- Two of these stiffen each foot of a machine rail, one at either end of the foot's sole.
- Sole: 30 thick, 150 long along the rail, standing out 55 from the tube's side. Its top is the datum, height 0.
- Tube: upright outer face, 8 mm wall. Its lower edge is at −20 and rounded to R16, so the sole alone meets only 4 mm of flat face.
- A bolt and a jack screw stand 25 either side of the sole's middle, 28 out from the tube; a key must reach both from above.
- Load: 15 kN per foot, carried on the jack screw.
- 2,880 a year.

The floor pushes up 28 mm outside the tube, so each foot turns on the tube's side with 15 kN × 28 mm = 420 N m. The sole alone has 4 mm of flat face to resist that. A cheek that climbs 55 mm above the sole stretches the seat to 59 mm and brings the couple down to 7.1 kN.

The shape is a gusset, 55 high and 55 out, with a flat of 12 at the top and a nose of 8, so no weld has to end on a feather edge. At 10 thick, a pair that took the whole moment would see 42 MPa at the tube.

Set at the sole's ends, the cheeks leave 130 mm free for the keys.

At nearly 3,000 a year the piece should be simple: one laser cut in S235, tumbled in bulk, with no holes and no bends. It is painted with the bed.

CAD program (build123d, mm):

```python
"""Foot cheek. Z is measured from the floor: the sole's top, height 0 in the brief, lies at Z = 50. The tube's side is Y = 0, and the foot stands out toward -Y."""

import math
from build123d import *

def both(*sizes):
    return sorted(way * size for size in sizes for way in (-1, 1))


FOOT_OUT = 55
FOOT_TOP = 105
FOOT_T = 10
SOLE_T = 30
FLOOR_PAD = (220, 110, 20)
SOLE_TOP = FLOOR_PAD[2] + SOLE_T
AXES = {"x": Vector(1, 0, 0), "y": Vector(0, 1, 0), "z": Vector(0, 0, 1)}


def across(axis, level):
    return {"x": Plane.YZ.offset(level), "y": Plane.XZ.offset(-level), "z": Plane.XY.offset(level)}[axis]


def outline(corners):
    """A face through corners (u, v), or (u, v, radius) where they are rounded."""
    spots, turns = [Vector(*c[:2]) for c in corners], []
    for k, (corner, here) in enumerate(zip(corners, spots)):
        back, on = (spots[k - 1] - here).normalized(), (spots[(k + 1) % len(spots)] - here).normalized()
        radius, half = corner[2] if len(corner) > 2 else 0, math.acos(max(-1, back.dot(on))) / 2
        leg = radius / math.tan(half)
        turns.append([here + back * leg, here + (back + on).normalized() * (radius / math.sin(half) - radius), here + on * leg] if radius else [here])
    edges = []
    for turn, following in zip(turns, turns[1:] + turns[:1]):
        edges += [Edge.make_three_point_arc(*turn)] if len(turn) == 3 else []
        edges += [Edge.make_line(turn[-1], following[0])] if (turn[-1] - following[0]).length > 1e-6 else []
    face = Face(Wire(edges))
    return face if face.normal_at().Z > 0 else -face


def prism(axis, corners, start, end, mode=Mode.ADD, taper=0):
    with BuildSketch(across(axis, start)) as sketch:
        add(outline(corners))
    return extrude(sketch.sketch, amount=abs(end - start), dir=AXES[axis] * math.copysign(1, end - start), taper=taper, mode=mode)


with BuildPart() as cheek:
    prism("x", [(0, SOLE_TOP), (0, FOOT_TOP), (-12, FOOT_TOP), (-FOOT_OUT, SOLE_TOP + 8), (-FOOT_OUT, SOLE_TOP)], *both(FOOT_T / 2))

result = cheek.part
```
